A depth camera looks out of the beak of a robot's plastic front cover, and something inside the beak must hold it. Datum: centre of the beak's outer face, x across, y up the face, z outward. The cover is 3 mm thick. Its cheeks slant in towards the front, and their inner faces are at x ±97 where screws can reach them (y −18, z −16). The camera is 25 wide, 90 high and 25 deep, weighs about 70 g, and its glass must stand at z 6. It has two M3 threads in its back, 45 apart up the face, and a USB-C plug (12.4 × 6.5) between them. A 5 mm grille lies on the face round the camera and needs fixing close beside it. Cooling air enters through the cover at x ±34 to ±76 and must get past. Expect vibration and the odd knock. 200 a year.

Two slanting cheeks, a camera pocket and free air between them make an awkward shape with hardly any load. I sinter it in PA12: no tooling for 200 a year, and the ends can copy the inside of the cheeks exactly.

The holder is a bridge from cheek to cheek. Its ends are solid blocks, up to 40 mm high and 31 deep, and one self-tapping screw through each cheek bites into them.

In the middle a pocket 26 mm wide takes the camera. Its back wall lies at z −19, which puts the glass at z 6. The wall is 4 mm thick, with two 3.4 mm holes for the camera's screws and a 16 mm hole that passes the plug. The blocks beside the pocket have pilot holes at x ±23 for the grille's screws.

Between these blocks and the ends only a 4 mm web remains, 16 mm behind the cover's inner face. Air comes in over it and flows round above and below.

The part in build123d (millimetres):

```python
"""Camera holder. Sits in the beak from cheek to cheek, and carries camera and grille."""

from functools import cache
from math import cos, radians, sin
from build123d import *

WALL = 3  # formed ABS
EDGE_R = 4  # on the bucks' edges
CORE = WALL + EDGE_R  # how far under the skin the facets of a buck meet sharply
DRAFT = 0.018  # slope of the walls that lie along a buck's pull
HALF = 276
NOSE = -570
TOP = 856
NOSE_HALF, CORNER_Y = 234, -521  # the two edges of each front corner
KNEE = 474
BROW_Z = 730
SHOULDER = 806
BROW_Y, TOP_HALF = -473, 240
LID_SEAM = -260
BROW_EDGE, BROW_RIDGE, RAMP_FOOT, RAMP_END = (-446, 801), -320, (-464, 737), -313
BEAK_FOOT, BEAK_MID, BEAK_TIP, BEAK_ROOT = (104, -470, 731), (87, -509, 799), (46, -532, 838), (113, -447, 799)
GRILLE_T = 5
POD_HALF = 305
POD_TILT = 30
POD_EYE = (143, 734)
CAMERA_W = 25
CAMERA_SCREW_PITCH = 45
USB_WAY = 16  # passes a USB-C plug, 12.35 x 6.5
CLEAR = {3: 3.4, 4: 4.5, 5: 5.5, 6: 6.6, 8: 9}  # clearance holes
LEFT, RIGHT, AFT, FORE, UP, DOWN = (Vector(v) for v in ((1, 0, 0), (-1, 0, 0), (0, 1, 0), (0, -1, 0), (0, 0, 1), (0, 0, -1)))
HANGING = (Align.CENTER, Align.CENTER, Align.MAX)
CUT = Mode.SUBTRACT


def at(point, out=UP, along=None):
    """A place whose z points out, and whose x lies along the given way."""
    return Location(Plane(point, x_dir=along, z_dir=out))


def across(v):
    return Vector(-v.X, v.Y, v.Z)


def pair(*places):
    """The places, and then the same on the other side of the robot."""
    return [*places, *(at(across(p.origin), across(p.z_dir), across(p.x_dir)) for p in map(Plane, places))]


def below(places, depth):
    return [place * Pos(0, 0, -depth) for place in places]


def grid(place, dx, dy=0):
    return [place * Pos(x, y) for y in sorted({-dy / 2, dy / 2}) for x in sorted({-dx / 2, dx / 2})]


def drill(places, d, depth, start=-1):
    """Holes down the z of each place, in the part that is being built."""
    with Locations(*below(places, start)):
        Cylinder(d / 2, depth - start, align=HANGING, mode=CUT)


def block(x, y, z, mode=Mode.ADD):
    """A box between the given limits, in the part that is being built."""
    with Locations((sum(x) / 2, sum(y) / 2, sum(z) / 2)):
        Box(abs(x[1] - x[0]), abs(y[1] - y[0]), abs(z[1] - z[0]), mode=mode)


def facet(a, b, c, out):
    normal = (Vector(b) - Vector(a)).cross(Vector(c) - Vector(a))
    return Plane(a, z_dir=normal if normal.dot(out) > 0 else -normal)


def limit(way, value):
    """The plane square to an axis at that coordinate, facing the given way."""
    return Plane(Vector(*map(abs, way)) * value, z_dir=way)


def slope(a, b, out):
    """The facet across the robot through two (y, z) points."""
    return facet((0, *a), (1, *a), (0, *b), out)


def flared(way, point, pull):
    """A buck's facet through the point, with draft: it faces the given way, and a little along the pull."""
    return Plane(point, z_dir=way + pull * DRAFT)


def drafted(a, b, out):
    """A flank through two (y, z) points at full width, which widens to the rear."""
    return facet((HALF, *a), (HALF, *b), (HALF + DRAFT, a[0] + 1, a[1]), out)


def spot(plane, x=None, y=None, z=None, along=None):
    """The place on a facet at two of its coordinates."""
    given = (x, y, z)
    point, free = Vector(*(v or 0 for v in given)), Vector(*(v is None for v in given))
    point += free * ((plane.origin - point).dot(plane.z_dir) / free.dot(plane.z_dir))
    return at(point, plane.z_dir, along and along - plane.z_dir * along.dot(plane.z_dir))


def faceted(facets, inset=0, both=True):
    """A block cut back to each facet, less inset; both: on the other side of the robot too."""
    others = [Plane(across(f.origin), z_dir=across(f.z_dir)) for f in facets if both and abs(f.z_dir.X) > 1e-6]
    with BuildPart() as part:
        Box(2400, 2400, 2400)
        for face in facets + others:
            split(bisect_by=face.offset(-inset), keep=Keep.BOTTOM)
    return part.part


def swollen(core, amount):
    with BuildPart() as part:
        add(core)
        offset(amount=amount, kind=Kind.ARC)
    return part.part


def buck(core):
    return swollen(core, EDGE_R)


FOREHEAD = slope((NOSE, KNEE), (BROW_Y, BROW_Z), FORE)
TEMPLE = facet((NOSE_HALF, NOSE, KNEE), (HALF, CORNER_Y, KNEE), (NOSE_HALF, BROW_Y, BROW_Z), LEFT)
RIDGE = (TOP_HALF - 1, BROW_RIDGE, TOP - DRAFT * (LID_SEAM - BROW_RIDGE))
GABLE = flared(LEFT, RIDGE, FORE)
RAMP = facet(spot(GABLE, None, *RAMP_FOOT).position, RIDGE, (HALF, RAMP_END, SHOULDER), LEFT)
BEAK = slope(BEAK_FOOT[1:], BEAK_TIP[1:], FORE)
BEAK_TOP = slope(BEAK_TIP[1:], RIDGE[1:], UP)
CHEEK, UPPER_CHEEK = facet(BEAK_FOOT, BEAK_MID, BEAK_ROOT, LEFT), facet(BEAK_MID, BEAK_TIP, BEAK_ROOT, LEFT)
BEAK_SCREWS = pair(spot(CHEEK, None, -477, 776))
GRILLE = spot(BEAK, 0, None, 783, LEFT)
GRILLE_SCREWS = grid(GRILLE * Pos(0, 0, GRILLE_T - 3), 46)
PODS = pair(at(((HALF + 1 + POD_HALF) / 2, *POD_EYE), (0, -cos(radians(POD_TILT)), -sin(radians(POD_TILT))), LEFT))
CAMERAS = [GRILLE * Pos(0, 0, GRILLE_T + 1), *PODS]
CAMERA_SEAT = 4  # wall behind each camera
CAMERA_SCREWS = [screw for place in CAMERAS for screw in grid(place * Pos(0, 0, -CAMERA_W - CAMERA_SEAT) * Rot(0, 180, 0), 0, CAMERA_SCREW_PITCH)]


def buck_ends(low, high):
    """Top and bottom of a buck that is pulled forward, beyond where its sheet is trimmed."""
    return [flared(DOWN, (0, NOSE, low - 20), FORE), flared(UP, (0, NOSE, high + 20), FORE)]


@cache
def brow_core():
    limits = [buck_ends(BROW_Z, TOP)[0], flared(UP, RIDGE, FORE)]
    eave = facet(RIDGE, (TOP_HALF, LID_SEAM, TOP), (HALF, LID_SEAM, SHOULDER), UP)
    flank = drafted((spot(RAMP, HALF, None, BROW_Z).position.Y, BROW_Z), (RAMP_END, SHOULDER), LEFT)
    body = [*limits, limit(AFT, LID_SEAM + 20), FOREHEAD, TEMPLE, eave, slope(BROW_EDGE, RIDGE[1:], UP)]
    with BuildPart() as core:
        add(faceted([*body, GABLE], CORE))
        add(faceted([*body, flank, RAMP], CORE))
        add(faceted([*limits, limit(AFT, LID_SEAM + 20), BEAK, BEAK_TOP, CHEEK, UPPER_CHEEK], CORE))
    return core.part


back = GRILLE_T + 1 - CAMERA_W
with BuildPart() as part:
    block((-110, 110), (-30, 10), (-WALL, -34))
    block((-20, 20), (-32, 32), (-WALL, back - CAMERA_SEAT))
    add(GRILLE.inverse() * buck(brow_core()), mode=Mode.INTERSECT)
    block((-CAMERA_W / 2 - 0.5, CAMERA_W / 2 + 0.5), (-50, 50), (0, back), CUT)
    block((-76, 76), (-50, 50), (back - CAMERA_SEAT, -40), CUT)
    for side in (1, -1):
        block((side * 32, side * 76), (-50, 50), (0, back), CUT)
    drill([GRILLE.inverse() * screw for screw in CAMERA_SCREWS[:2]], CLEAR[3], CAMERA_SEAT + 1)
    drill([GRILLE.inverse() * screw for screw in (*GRILLE_SCREWS, *BEAK_SCREWS)], 2.8, 16)
    drill([Pos(0, 0, back)], USB_WAY, CAMERA_SEAT + 1)

result = part.part
```
